This fixed axle carries a robot wheel's stator and bearings, and is clamped at each end in the 10.1 to 10.2 mm slot of a steel plate, up to 4 mm thick, by a 2 mm washer and an 11.5 mm high M12 x 1.25 nut at 20 N m. From the wheel's middle, the plates' inner faces are at ±33.5 mm, 15 mm bore bearings at ±18.5 to ±27.5 and 14 mm lip seals at ±27.9 to ±30.9; the stator's hub (bore 18) spans -4 to +10.5, a bracket (bore 17.5) follows to +17.7, and a 0.5 mm shim backs each bearing, the minus one on a wave washer, 1.2 high and 17.8 in bore, that may yield 0.3 mm. A 5.5 mm cable enters at the minus end and its cores leave sideways between -5 and -16; 20,000 wheels a year each carry 500 N and 9 N m on wet floors.

The nut sets the strength. At 20 N m it pulls with about 8.3 kN on some 52 mm² of thread core, less flats and cable bore, which is 160 MPa. Quenched and tempered 42CrMo4 takes that with the wheel load on top.

The axle is turned from 20 mm bar, and the body keeps that size as the shoulder for the stator's hub. Diameters then step down toward both ends, so every part goes on from an end. A knurl at 18.08 mm grips the hub; the bracket's seat is 17.46 mm for a slip fit. The journals are ground to 14.99 mm, since the inner rings must slide. In a plain corner the grinding wheel would leave a radius, and the shims' 15 mm bores clear the journals by only 0.005 mm a side, so they wouldn't lie flat. Each journal therefore has a groove 1 mm wide and 0.2 mm deep, turned right at its shoulder before grinding. The groove's outer side slopes at 45°, so that the shim on the wave washer can't catch on it. A 17.5 mm step inside the wave washer stops the shim after 0.3 mm.

Flats 10 mm across fit the slots, and 14 mm collars meet the plates. Each end is 19.5 mm long: plate, washer, nut and 2 mm to spare. The 6.5 mm bore is blind and opens into a 6 mm wide slot, so the other end stays solid.

CAD program (build123d, mm):

```python
"""Axle."""

import math
from build123d import *

DRUM_Z = 30
EDGE_BREAK = 0.3
COVER_WALL = 2.5
FLOOR_Z = DRUM_Z - COVER_WALL
BEARING_BORE = 15
BEARING_W = 9
BEARING_Z = FLOOR_Z - BEARING_W
SHIM_T = 0.5
WAVE_H = 1.2
END_FLOAT = 0.3  # what the wave washer yields to a side load before the shim meets the axle's stop
THREAD_D = 12
FLATS = 10
END_Z = 53  # each end takes plate, washer and lock nut with 2 to spare
COLLAR_D, COLLAR_Z = 14, 33.5
COLLAR_LEAD_IN = (0.1, 0.4)  # across and along: it eases the lip seal on, and leaves the plate the collar's whole face
TIP_CHAMFER = 0.9
JOURNAL_D, JOURNAL_Z = BEARING_BORE - 0.01, 27.4
RELIEF_W, RELIEF_DEPTH = 1, 0.2  # groove at each journal's shoulder, where the grinding wheel would leave a radius under the shim
BODY_D = 20
CARRIER_BORE, KNURL_PRESS = 18, 0.08
BRACKET_BORE, BRACKET_PLAY = 17.5, 0.04  # a slip fit for retaining compound
FIXED_SHOULDER_Z = BEARING_Z - SHIM_T
SPRUNG_SHOULDER_Z = FIXED_SHOULDER_Z - WAVE_H
STOP_D, STOP_Z = 17.5, FIXED_SHOULDER_Z - END_FLOAT  # step inside the wave washer
CABLE_BORE, CABLE_BORE_Z, CABLE_MOUTH = 6.5, 6, 0.5
WIRE_SLOT_W, WIRE_SLOT_Z, WIRE_SLOT_FLOOR = 6, (5.2, 15.6), 0.5
CENTRE_HOLE_D = 3
CARRIER_HUB_Z = (-10.5, 4)


def tan(degrees):
    return math.tan(math.radians(degrees))


def corners(sketch, *points):
    """The vertices of a sketch that lie nearest to the points."""
    return [sketch.vertices().sort_by_distance((x, y, 0))[0] for x, y in points]


def half_section(points, fillets=(), chamfers=()):
    """A half section to revolve about z, from (radius, z) points; fillets and chamfers are (size, point, point, ...)."""
    with BuildSketch(Plane.XZ, mode=Mode.PRIVATE) as section:
        with BuildLine():
            Polyline(*points, close=True)
        make_face()
        for size, *at in fillets:
            fillet(corners(section, *at), size)
        for size, *at in chamfers:
            chamfer(corners(section, *at), size)
    return section.sketch


def axle_end():
    """(radius, z) along one end of the axle, from the journal to the tip."""
    thread, collar = THREAD_D / 2, COLLAR_D / 2
    return [(JOURNAL_D / 2, JOURNAL_Z), (collar, JOURNAL_Z + 1), (collar, COLLAR_Z - COLLAR_LEAD_IN[1]), (collar - COLLAR_LEAD_IN[0], COLLAR_Z), (thread, COLLAR_Z),
            (thread, END_Z - TIP_CHAMFER), (thread - TIP_CHAMFER, END_Z)]


body_end, seat_end = -CARRIER_HUB_Z[1], -CARRIER_HUB_Z[0] - 0.5
knurl, seat = (CARRIER_BORE + KNURL_PRESS) / 2, (BRACKET_BORE - BRACKET_PLAY) / 2
journal, relief = JOURNAL_D / 2, JOURNAL_D / 2 - RELIEF_DEPTH  # the grooves' outer sides slope, so that no shim catches
middle = [(journal, -STOP_Z - RELIEF_W), (relief, -STOP_Z - RELIEF_W + RELIEF_DEPTH), (relief, -STOP_Z), (STOP_D / 2, -STOP_Z), (STOP_D / 2, -SPRUNG_SHOULDER_Z), (BODY_D / 2, -SPRUNG_SHOULDER_Z),
          (BODY_D / 2, body_end), (knurl, body_end), (knurl, seat_end - 1), (seat, seat_end),
          (seat, FIXED_SHOULDER_Z - EDGE_BREAK), (seat - EDGE_BREAK, FIXED_SHOULDER_Z),
          (relief, FIXED_SHOULDER_Z), (relief, FIXED_SHOULDER_Z + RELIEF_W - RELIEF_DEPTH), (journal, FIXED_SHOULDER_Z + RELIEF_W)]
centre = [(CENTRE_HOLE_D / 2, END_Z), (0, END_Z - CENTRE_HOLE_D / 2 / tan(30))]
bore = [(0, -CABLE_BORE_Z + CABLE_BORE / 2 / tan(70)), (CABLE_BORE / 2, -CABLE_BORE_Z), (CABLE_BORE / 2, CABLE_MOUTH - END_Z), (CABLE_BORE / 2 + CABLE_MOUTH, -END_Z)]
section = half_section([(r, -z) for r, z in reversed(axle_end())] + middle + axle_end() + centre + bore)
with BuildPart() as axle:
    revolve(section, Axis.Z)
    for side in (1, -1):  # torque flats for the chassis slots
        with BuildSketch(Plane.XY.offset(side * COLLAR_Z)):
            with GridLocations(FLATS + THREAD_D, 0, 2, 1):
                Rectangle(THREAD_D, THREAD_D)
        extrude(amount=side * END_Z, mode=Mode.SUBTRACT)
    with BuildSketch(Plane.YZ.offset(WIRE_SLOT_FLOOR)):  # the cores come out between the bearings
        with Locations((0, -sum(WIRE_SLOT_Z) / 2)):
            SlotOverall(WIRE_SLOT_Z[1] - WIRE_SLOT_Z[0], WIRE_SLOT_W, rotation=90)
    extrude(amount=BODY_D, mode=Mode.SUBTRACT)

result = axle.part
```
